A two-blade folding propeller needs a top plate, so that its blade bolts are held at both ends. Take the rotor's axis as datum, with x through both blade pivots.

The pivots are 6 mm shoulder bolts at x ±35, with 11 mm heads resting on your plate. Below it lies the hub: 30 mm wide out to x ±22, then rounded at 13 mm radius about each pivot. Two rails on the hub support the plate between x ±22, from 6.5 to 15 mm either side of the centreline. Four M4 screws on a 30 mm circle, at 45° to x, clamp the stack. At 5800 rpm each blade pulls outward with 2.5 kN, half of it on this plate. It works outdoors, and imbalance matters. Make 1,200 a year.

Half of each blade's pull, 1.25 kN, passes straight through this plate to the opposite blade. That calls for a flat, strong link. I cut it by laser from 3 mm 7075 and ream the two pivot holes afterwards, since a laser edge is too rough for a close bolt. Bare 7075 pits outdoors, so the plate is anodised last.

The outline follows the hub, so nothing overhangs and both bolt heads are fully supported. The middle has a 12 mm hole and two slots of 15 x 8 mm, placed symmetrically to keep the balance.

The slots leave the weakest section: (30 - 15) x 3 = 45 mm², or 28 MPa. At a bolt the bearing pressure is 1250/(6 x 3) = 69 MPa. Both are low for this alloy. The screw holes are 4.5 mm, so the reamed pivots alone set the plate's position.

The model, in FreeCAD:

```python
"""Hub plate."""

import math
import FreeCAD as App
import Part
from FreeCAD import Vector

CLEAR = {2.5: 2.9, 3: 3.4, 4: 4.5, 5: 5.5}
PROP_PCD = 30
PIVOT_X = 35
PIVOT_D = 6
ROOT_R = 13
HUB_W = 30
HUB_END_R = ROOT_R
HUB_PLATE_T = 3


def turned(point, angle):
    """The point, turned about z."""
    c, s = math.cos(math.radians(angle)), math.sin(math.radians(angle))
    return (point[0] * c - point[1] * s, point[0] * s + point[1] * c, *point[2:])


def ring(radius, angles):
    return [turned((radius, 0), a) for a in angles]


def square_pattern(pcd):
    return ring(pcd / 2, [45, 135, 225, 315])


def tangent(radius, point, side):
    """The angle at which a line from the point touches a circle about the origin."""
    return math.degrees(math.atan2(point[1], point[0]) + side * math.acos(radius / math.hypot(*point[:2])))


def holes(points, d):
    """Cylinders that cut holes through the plate."""
    return [Part.makeCylinder(d / 2, HUB_PLATE_T + 2, Vector(x, y, -1)) for x, y in points]


def slot(x, length, width):
    """A cutter for a slot along y, of that overall length."""
    r, h = width / 2, (length - width) / 2
    a, b = Vector(x + r, -h, -1), Vector(x + r, h, -1)
    c, d = Vector(x - r, h, -1), Vector(x - r, -h, -1)
    edges = [
        Part.LineSegment(a, b).toShape(),
        Part.Arc(b, Vector(x, h + r, -1), c).toShape(),
        Part.LineSegment(c, d).toShape(),
        Part.Arc(d, Vector(x, -h - r, -1), a).toShape(),
    ]
    return Part.Face(Part.Wire(edges)).extrude(Vector(0, 0, HUB_PLATE_T + 2))


def hub_plan():
    waist = (PIVOT_X - ROOT_R, HUB_W / 2)
    angle = tangent(HUB_END_R, (waist[0] - PIVOT_X, waist[1]), -1)
    x, y = turned((HUB_END_R, 0), angle)
    x += PIVOT_X
    tip = PIVOT_X + HUB_END_R
    right = [Vector(waist[0], -waist[1], 0), Vector(x, -y, 0), Vector(x, y, 0), Vector(waist[0], waist[1], 0)]
    left = [Vector(-p.x, p.y, 0) for p in reversed(right)]
    edges = [
        Part.LineSegment(right[0], right[1]).toShape(),
        Part.Arc(right[1], Vector(tip, 0, 0), right[2]).toShape(),
        Part.LineSegment(right[2], right[3]).toShape(),
        Part.LineSegment(right[3], left[0]).toShape(),
        Part.LineSegment(left[0], left[1]).toShape(),
        Part.Arc(left[1], Vector(-tip, 0, 0), left[2]).toShape(),
        Part.LineSegment(left[2], left[3]).toShape(),
        Part.LineSegment(left[3], right[0]).toShape(),
    ]
    return Part.Face(Part.Wire(edges))


plate = hub_plan().extrude(Vector(0, 0, HUB_PLATE_T))
cutters = [
    *holes([(-PIVOT_X, 0), (PIVOT_X, 0)], PIVOT_D),
    *holes(square_pattern(PROP_PCD), CLEAR[4]),
    *holes([(0, 0)], 12),
    *(slot(x, 15, 8) for x in (-20, 20)),
]
for cutter in cutters:
    plate = plate.cut(cutter)

result = plate
Part.show(result)
```
